With a 400 A fuse switch open, this part keeps fingers off its three lower contacts, 67 mm apart, yet lets air through from the fuses; 20,000 a year. Down from the links' middle and back from the shroud's front, the links swing out about an axis 115 down and 21 back, with blades 6 mm thick ending 75 down and bodies up to 61 wide ending 37.5 down; the contacts start 41.4 down and 3.7 back, on conductors 53 back; their foremost part, as far as 15 back, is cut away to 42.4 down. The housing is 205 mm wide inside and has cheeks 95.2 mm either side of the middle, with catch windows 76.5 down whose front edges are 23.5 back; the cover's arms move outside these cheeks from 48 down, an end cover's two 8 mm latches hook in 71 down, 44 either side, and a 5 mm key enters a tube 47.5 to the right, 49 down.

The shroud is a 2 mm face with a wall toward the fuses, moulded in PA6-GF30 V0, which is stiff but lets its two legs snap into the cheeks.

The slots are about 7.5 mm wide for the 6 mm blades, too narrow for a finger. As a blade swings out, its end dips to 115 - √(40² - 21²) = 81 mm at the face, so the slots run to 83 mm. A link's body dips in the same way to 115 - √(77.5² - 21²) = 40.4 mm. The wall starts at 39.6 mm and would be struck, so three bevels, 61 mm wide, take its front edge back to 41.1 mm.

The wall ends 3 mm before the conductors. Beside each contact it breaks up into fins 6 mm deep with gaps of about 3 mm for air; next to the key's tube it is closed. The face is notched at both ends for the cover's arms, has two windows for the latches, and an 8.5 mm hole for the key.

CAD program (build123d, mm):

```python
"""Lower shroud. Drawn upside down: from the links' middle y runs down and x to the left; z runs forward, with the shroud's front at 93."""

from build123d import *

ADD = Mode.ADD
CUT = Mode.SUBTRACT
ASIDE = Mode.PRIVATE
SIDES = (-1, 1)
DRAFT = 0.6
PITCH = 67
MID = 137
POLES = (-PITCH, 0, PITCH)
BAR_PITCH = 60
BAR_W = 30
L3_OFFSET = 19.5  # lets the key's tube pass the lower jaw
HOOKS = [(x, n * BAR_PITCH + BAR_W / 2) for x, n in ((-PITCH, 1), (0, 0), (PITCH - L3_OFFSET, -1))]
BLADE_Z = 64
FUSE_ROOM = 61
RIM = 93
FLOOR = 40
CATCH_Y, CATCH_Z, CATCH = 76.5, (29, 57.5, 68, 88.5), (3, 6)
CLAW_SCREW = -4
KEY_HOLE = 7.5
SHROUD_Z, SHROUD_Y, SHROUD_X, BLADE_SLOT, ARM_ROOM = 91, (39.6, 87), 101.8, 7.9, 7.3
SHROUD_WALL, LOUVRE_X, LOUVRE = 1.9, (16.5, 22, 27.5, 32.5), (2.4, 6)
SWING_BEVEL, SWING_SLOT = (1.5, 6), 83.5  # clear the longest link as it swings out
CHUTE_Z = 108.8
LATCH_X, LATCH_Y, LATCH_W = 44, 71, 8
ARM_TOP = -48


def pad(xs, ys, zs, mode=ADD, along="z", draft=DRAFT):
    """A drafted block. Its sizes hold at the first value along z (or y), and it tapers toward the second."""
    start, end = zs if along == "z" else ys
    if along == "z":
        plane, across = Plane((sum(xs) / 2, sum(ys) / 2, start), (1, 0, 0), (0, 0, end - start)), ys
    else:
        plane, across = Plane((sum(xs) / 2, start, sum(zs) / 2), (1, 0, 0), (0, end - start, 0)), zs
    return extrude(Face.make_rect(abs(xs[1] - xs[0]), abs(across[1] - across[0]), plane), abs(end - start), taper=draft, mode=mode)


def block(xs, ys, zs, mode=ADD):
    return pad(xs, ys, zs, mode, draft=0)


def posts(places, d, zs, mode=ADD, draft=DRAFT):
    """Drafted round bosses or holes along z."""
    feet = [Face(Wire.make_circle(d / 2, Plane((x, y, zs[0]), z_dir=(0, 0, zs[1] - zs[0])))) for x, y in places]
    return extrude(feet, abs(zs[1] - zs[0]), taper=draft, mode=mode)


def about(middle, width):
    return middle - width / 2, middle + width / 2


def outline(*corners):
    """A face through corners; four numbers are an arc, through the first two to the last two."""
    edges, here = [], corners[0]
    for to in (*corners[1:], corners[0]):
        edges.append(Edge.make_line(here, to) if len(to) == 2 else Edge.make_three_point_arc(here, to[:2], to[2:]))
        here = to[-2:]
    face = Face(Wire(edges))
    return face if face.normal_at().Z > 0 else -face


def across(profile, xs, mode=ADD):
    """A side profile (z, y) extruded from one x to another."""
    return extrude(Plane.ZY.offset(-xs[0]) * profile, abs(xs[1] - xs[0]), dir=(1 if xs[1] > xs[0] else -1, 0, 0), mode=mode)


def blade_slot(x, end, mode=CUT):
    return pad(about(x, BLADE_SLOT), (SHROUD_Y[0] - 2, end), (CHUTE_Z, BLADE_Z - 2), mode)


def leg_band():
    return pad((-MID, MID), about(CATCH_Y, CATCH[1] + 0.2), (RIM, FLOOR), ASIDE)


def shroud(slot_end, leg_inset=0, blind=None):
    """Face, louvred wall toward the fuses, blade slots, snap legs, windows for the end cover."""
    catch, depth = CATCH_Z[2] + CATCH[0] / 2 - 0.1, (SHROUD_Z, FLOOR + 3)
    with BuildPart() as part:
        block((-SHROUD_X, SHROUD_X), SHROUD_Y, (SHROUD_Z, RIM))
        for x in POLES:
            pad((x - LOUVRE_X[0], x + (PITCH / 2 - 1.3 if x == blind else LOUVRE_X[0])), (SHROUD_Y[0], SHROUD_Y[0] + SHROUD_WALL), depth)
            for s in SIDES[:1] if x == blind else SIDES:
                for fin in LOUVRE_X if s * x > 0 else LOUVRE_X[:-1]:
                    pad(about(x + s * fin, LOUVRE[0]), (SHROUD_Y[0], SHROUD_Y[0] + LOUVRE[1]), depth)
            blade_slot(x, slot_end)
        for s in SIDES:
            leg = outline(*[(s * (x - leg_inset), z) for x, z in ((SHROUD_X, SHROUD_Z), (102.3, catch), (103.2, catch), (103.2, catch - 0.6), (102.2, catch - 2.6),
                                                                 (100.7, catch - 2.6), (SHROUD_X - 2, SHROUD_Z))])
            add(extrude(Plane.XZ * leg, MID, both=True, mode=ASIDE) & leg_band())
            block(about(s * LATCH_X, LATCH_W + 0.6), (LATCH_Y - 4, LATCH_Y), (SHROUD_Z, RIM), CUT)
    return part.part


def swing_bevel(x, mode=CUT):
    return across(outline((RIM - SWING_BEVEL[1], SHROUD_Y[0]), (RIM, SHROUD_Y[0]), (RIM, SHROUD_Y[0] + SWING_BEVEL[0])), about(x, FUSE_ROOM), mode)


with BuildPart() as part:
    add(shroud(SWING_SLOT, ARM_ROOM, blind=POLES[0]))  # no louvres at the key's tube
    for s in SIDES:  # room for the hinge arms
        block(about(s * SHROUD_X, 2 * ARM_ROOM), (-ARM_TOP - 1.5, SHROUD_Y[1]), (SHROUD_Z, RIM), CUT)
    for x in POLES:
        swing_bevel(x)
    posts([(-HOOKS[2][0], -HOOKS[2][1] - CLAW_SCREW)], KEY_HOLE + 1, (SHROUD_Z, RIM), CUT, 0)

result = part.part
```
